Inside a lunar rover's body, each suspension arm's pivot shaft needs a crank that passes its swing to a linkage and also ends that swing. The shaft is 25 mm across, with a key 6 wide, 4 high and 10 long that is sunk 2.5 mm into it; spacer and lock nut clamp the crank from both sides. An M5 screw holds the linkage's rod end 50 mm straight above the shaft's axis. A flat aluminium surface lies 27.8 mm below the axis and must be met at 15° either way. In ground tests the linkage pulls up to 840 N. Four are needed a year.

840 N at 50 mm is 42 N m, which the key must pass at a radius of 12.5 mm: 3.4 kN. Only 1.5 × 10 mm of the key's flank stands in the crank, so the pressure there is about 225 MPa. That is uncomfortably near the yield of 6061, so I choose 7075-T6. The plate is 10 mm thick, the key's full length.

It is milled from plate, and the keyway is broached. The body tapers from 64 mm wide at the shaft to 14 at the top; bending in it stays below 7 MPa.

The foot is the stop. Its two corners are toes of 6 mm radius, centred 26 mm to each side and 15.6 below the axis. Turned by 15°, a toe's lowest point comes to 27.8 mm below the axis and lands on the surface. When level, the foot clears it by 6 mm. The keyway points sideways, where 18 mm of metal stands behind it.

The part in build123d (millimetres):

```python
"""Lever."""

import math
from build123d import *

X = Vector(1, 0, 0)
Z = Vector(0, 0, 1)
LEAD_IN = 0.5
SLIP = 0.04
WHEEL_D = 250
WHEELBASE = 510
AXLE_Z = WHEEL_D / 2
ROCK, SLOPE = 15, 8
PIVOT_Z = AXLE_Z + WHEELBASE / 2 * math.tan(math.radians(SLOPE))
PIVOT_D = 25
LEVER_L, LEVER_T, TOE_Y, TOE_R = 50, 10, 26, 6
BELLY = 117
WALL = 4
BAR = 12
DECK = BELLY + WALL


def aim(point, way, x=None):
    """A place whose z points along way: out of a hole, or toward a screw's head."""
    return Plane(origin=point, x_dir=x, z_dir=way).location


def on(points, z, way=1):
    """Places on a level face that looks up, or down."""
    return [aim((x, y, z), Z * way, X) for x, y in points]


def chamfered(outline):
    """The corners (diameter, z) of an outline, in which a third number chamfers that corner."""
    corners = []
    for k, (d, z, *cut) in enumerate(outline):
        for other in (outline[k - 1], outline[(k + 1) % len(outline)]) if cut else ():
            share = cut[0] / math.hypot((other[0] - d) / 2, other[1] - z)
            corners.append((d + (other[0] - d) * share, z + (other[1] - z) * share))
        corners += [] if cut else [(d, z)]
    return corners


def turned(outline):
    with BuildPart() as piece:
        with BuildSketch(Plane.XZ):
            Polygon(*[(d / 2, z) for d, z in chamfered(outline)], align=None)
        revolve(axis=Axis.Z)
    return piece.part


def drilled(places, d, depth, mouth=0):
    """Plain holes, with a 90 degree mouth of that diameter."""
    top = [(mouth, 0), (d, (d - mouth) / 2)] if mouth else [(d, 0)]
    hole = turned([(0, 0), *top, (d, -depth), (0, -depth)])
    with Locations(*places):
        add(hole, mode=Mode.SUBTRACT)


LEVER_KEY_W = 6
LEVER_KEYWAY = 14.2
TOE_DROP = (PIVOT_Z - DECK - BAR - TOE_R - TOE_Y * math.sin(math.radians(ROCK))) / math.cos(math.radians(ROCK)) + TOE_R

wide, top = TOE_Y + TOE_R, LEVER_L + 8
with BuildPart() as lever:
    with BuildSketch() as outline:
        Polygon((-wide, -TOE_DROP), (wide, -TOE_DROP), (wide, 8), (7, top), (-7, top), (-wide, 8), align=None)
        fillet(outline.vertices(), TOE_R)
    extrude(amount=LEVER_T)
    drilled(on([(0, 0)], LEVER_T), PIVOT_D + SLIP, LEVER_T, PIVOT_D + 2 * LEAD_IN)
    drilled(on([(0, LEVER_L)], LEVER_T), 5, LEVER_T)
    Box(LEVER_KEYWAY, LEVER_KEY_W, LEVER_T, align=(Align.MIN, Align.CENTER, Align.MIN), mode=Mode.SUBTRACT)

result = lever.part
```
